Each head carries two thermal cameras, each in its own weather housing, so 200 housings a year. One stands on its base; the other hangs from its base, upside down. Datum is on the underside of the base, midway between its two screws; left and right are as seen from the front, with the base down. The camera is 58 mm wide and 57 mm high with 10 mm corner radii, centred 45 mm up. A 6 mm front plate has its outer face 53 mm forward, and a 6 mm rear cover starts 48 mm back; both are cut to suit the housing's inside and seal with a greased O-ring of 2 mm cord round the rim. Two M5 screws hold the base, 14 mm ahead and behind. An O-ring in the mount's face seals against the base, round these screws and the lead's hole. A camera lead enters 21 mm to the left, and an M6 vent sits 22 mm to the right and 41 mm back. The lens needs shade. People may push it with 100 N, and it must keep out dust and hose water.

A constant tube closed by two plates suits an extrusion, and at 200 a year one die is worth having. The section is 84 x 83 mm in 6063-T6 with a 3 mm wall. Its upper corners slope in and still clear the camera by 3 mm.

The front is sawn square, and the rear on a slant of 15°. Standing or hanging, the upper lip therefore reaches 82 mm forward, 29 mm past the front plate, and shades the lens. A front slanted by 11° suits only the standing housing: on the hanging one the long lip lies below the lens, and the upper one ends 13 mm past the plate, 16 mm short. Turning the slant for the hanging housings would cure that too, but makes two parts of one. The square front's lower lip is as long as the upper, and lies at least 36 mm below the lens's axis.

An extruded bore is not true enough for an O-ring, so the seat of each plate is milled to a 2.5 mm wall over 7 mm. From there outwards the wall is 2 mm, and a 30° ramp between the two squeezes the ring gently as the plate slides in. The shoulder behind each seat stands 0.5 mm clear of the plate. Holes for screws, lead and vent are drilled in a jig, and the outside is painted.

The model, in FreeCAD:

```python
"""Hood."""

import math
import FreeCAD as App
import Part
from FreeCAD import Vector

CLEAR = {2.5: 2.9, 3: 3.4, 4: 4.5, 5: 5.5, 6: 6.6, 8: 9}
HOOD_W, HOOD_H, HOOD_R = 84, 83, 10
HOOD_WALL, SEAT_WALL, MOUTH_WALL = 3, 2.5, 2  # as extruded, at the milled seats of the two plates, and from there out
SEAT_RUN, RAMP = 0.5, 30  # a seat is longer than its plate is thick, and a ramp leads the O-ring in
VISOR_W, VISOR_DROP, VISOR_R = 40, 17, 8
HOOD_FRONT, HOOD_REAR, FRONT_LEAN, REAR_LEAN = 82, 56, 0, 15  # the front is square, to shade the lens standing or hanging
FACE_Y = -53
FACE_T = 6
REAR_Y = 48
MOUNT_Y = 14
VENT_AT = 22, 41
VENT_HOLE = 6.2
LEAD_X, LEAD_HOLE = -21, 9


def drill(shape, at, d, depth):
    return shape.cut(Part.makeCylinder(d / 2, depth, Vector(*at, 0)))


def outline(points, y, inset=0):
    """A closed wire across the hood at y, from (x, z, corner radius), counter-clockwise in x and z."""
    corners = [Vector(x, y, z) for x, z, r in points]
    normals = []
    for a, b in zip(corners, corners[1:] + corners[:1]):
        d = (b - a).normalize()
        normals.append(Vector(d.z, 0, -d.x))
    arcs = []
    for i, (x, z, r) in enumerate(points):
        n1, n2 = normals[i - 1], normals[i]
        centre = corners[i] - (n1 + n2) * (r / (1 + n1.dot(n2)))
        middle = (n1 + n2).normalize()
        arcs.append([centre + n * (r - inset) for n in (n1, middle, n2)])
    edges = []
    for arc, following in zip(arcs, arcs[1:] + arcs[:1]):
        edges.append(Part.Arc(*arc).toShape())
        edges.append(Part.LineSegment(arc[2], following[0]).toShape())
    return Part.Wire(edges)


MOUNT_SCREWS = [(0, -MOUNT_Y), (0, MOUNT_Y)]


def hood_section(y, inset=0):
    half = [(HOOD_W / 2, 0, HOOD_R), (HOOD_W / 2, HOOD_H - VISOR_DROP, VISOR_R), (VISOR_W / 2, HOOD_H, VISOR_R)]
    return outline(half + [(-x, z, r) for x, z, r in reversed(half)], y, inset)


def prism(inset, start, end):
    """Extrudes the hood's section between two places along y."""
    return Part.Face(hood_section(start, inset)).extrude(Vector(0, end - start, 0))


HOOD_SEAT_L = FACE_T + 2 * SEAT_RUN
RAMP_L = (SEAT_WALL - MOUTH_WALL) / math.tan(math.radians(RAMP))
HOOD_SEATS = [(FACE_Y + FACE_T + SEAT_RUN, -1), (REAR_Y - SEAT_RUN, 1)]  # each seat's shoulder, and the way out

front, rear = (HOOD_H * math.tan(math.radians(a)) for a in (FRONT_LEAN, REAR_LEAN))
side = [(-HOOD_FRONT + front, -HOOD_H), (HOOD_REAR - rear, -HOOD_H), (HOOD_REAR + 2 * rear, 2 * HOOD_H), (-HOOD_FRONT - 2 * front, 2 * HOOD_H)]
side = Part.Face(Part.makePolygon([Vector(-HOOD_W, y, z) for y, z in side + side[:1]]))

hood = prism(0, -2 * HOOD_FRONT, 2 * HOOD_REAR)
hood = hood.common(side.extrude(Vector(2 * HOOD_W, 0, 0)))
hood = hood.cut(prism(HOOD_WALL, -2 * HOOD_FRONT, 2 * HOOD_REAR))
for y, k in HOOD_SEATS:
    ramp = y + k * HOOD_SEAT_L
    mouth = ramp + k * RAMP_L
    hood = hood.cut(prism(SEAT_WALL, y, ramp))
    hood = hood.cut(Part.makeLoft([hood_section(ramp, SEAT_WALL), hood_section(mouth, MOUTH_WALL)], True, True))
    hood = hood.cut(prism(MOUTH_WALL, mouth, k * 2 * HOOD_FRONT))
for at in MOUNT_SCREWS:
    hood = drill(hood, at, CLEAR[5], HOOD_WALL)
hood = drill(hood, (LEAD_X, 0), LEAD_HOLE, HOOD_WALL)
hood = drill(hood, VENT_AT, VENT_HOLE, HOOD_WALL)

result = hood
Part.show(result)
```
